- Needed: 100,000 a year, for the sight glass of an air-line lubricator.
- It carries the needle seat, keeps the oil outside it apart from the air inside, and forms drops that operators can see.
- Datum: the floor of its seat in the body, heights up.
- Body: bore 11 mm across and 2.4 deep, with O-ring 9 x 1; a 3 mm drip hole in the middle of the floor. Above 2.4 a well opens, 17 across. The body hides everything below 10.9.
- Clear dome round it: 12.6 inside at 5.4, 12.2 at 21.6, then a cone to 8.4 at 23.7. Oil rises between dome and nozzle.
- Needle seat: head 7 across, its underside at 21.4; spigot 3.5 across and 2.0 long, with O-ring 3.5 x 1.
- Up to 1.0 MPa on all sides, with only a small difference between oil and air. Mineral oil, 5 to 50 °C.

Drops form inside this part, so it has to be as clear as the dome: moulded polycarbonate, polished.

- **Drip tip:** it hangs 3 mm from the roof of a 7 mm chamber, so drops let go from its end and not along the wall. The end is at 15.1 mm, 4.2 above the edge of the body. Its hole is 1.2 mm.
- **Lower seal:** a 9.4 mm spigot in the 11 mm bore leaves 0.8 mm for the 1 mm cord, 20% squeeze. A rounded 20° lead-in, 0.7 long, lets it enter the ring without cutting it.
- **Upper seal:** a 5.1 mm recess round the 3.5 mm spigot gives the same squeeze. Without these two rings oil would pass the needle.
- **Outside:** 10.8 mm at most, which leaves 0.9 mm for the oil. The widest place is at 3 mm, and the mould parts there. Flash and gate then lie in the open well, 0.6 mm above the bore.

CAD program (build123d, mm):

```python
"""Drip nozzle."""

from math import radians, tan
from build123d import *

NOZZLE_Z = 6.6
NOZZLE_D = 11
NOZZLE_WIDEST = 3
NEEDLE_SEAT_Z = 28


def slope(degrees):
    return tan(radians(degrees))


def spin(*points, on=Plane.XY, mode=Mode.ADD):
    """Revolves an outline of (radius, height) or (radius, height, corner radius) about the plane's normal."""
    with BuildSketch(Plane.XZ) as outline:
        Polygon(*[p[:2] for p in points], align=None)
        for r, z, corner in (p for p in points if len(p) == 3):
            fillet(outline.vertices().sort_by_distance((r, z, 0))[0], corner)
    add(on.location * Solid.revolve(outline.sketch.face(), 360, Axis.Z), mode=mode)


top, r = NEEDLE_SEAT_Z - NOZZLE_Z, NOZZLE_D / 2
spigot, lead = r - 0.8, 0.7
lead_in = (spigot - lead * slope(20), 0, 0.15), (spigot, lead, 0.5)  # for its O-ring, 20 degrees with round edges to ISO 3601-2
with BuildPart() as nozzle:
    spin((3.65, 0), *lead_in, (spigot, 1.5), (r - 0.12, 1.5), (r - 0.1, NOZZLE_WIDEST), (5.2, top - 2.8), (3.6, top), (2.57, top), (2.55, top - 1.4), (1.87, top - 1.4), (1.85, top - 2.1), (0.65, top - 2.1),
         (0.6, top - 6.3), (1.65, top - 6.3), (1.8, top - 3.3), (2.9, top - 3.3), (3.48, top - 4))

result = nozzle.part
```
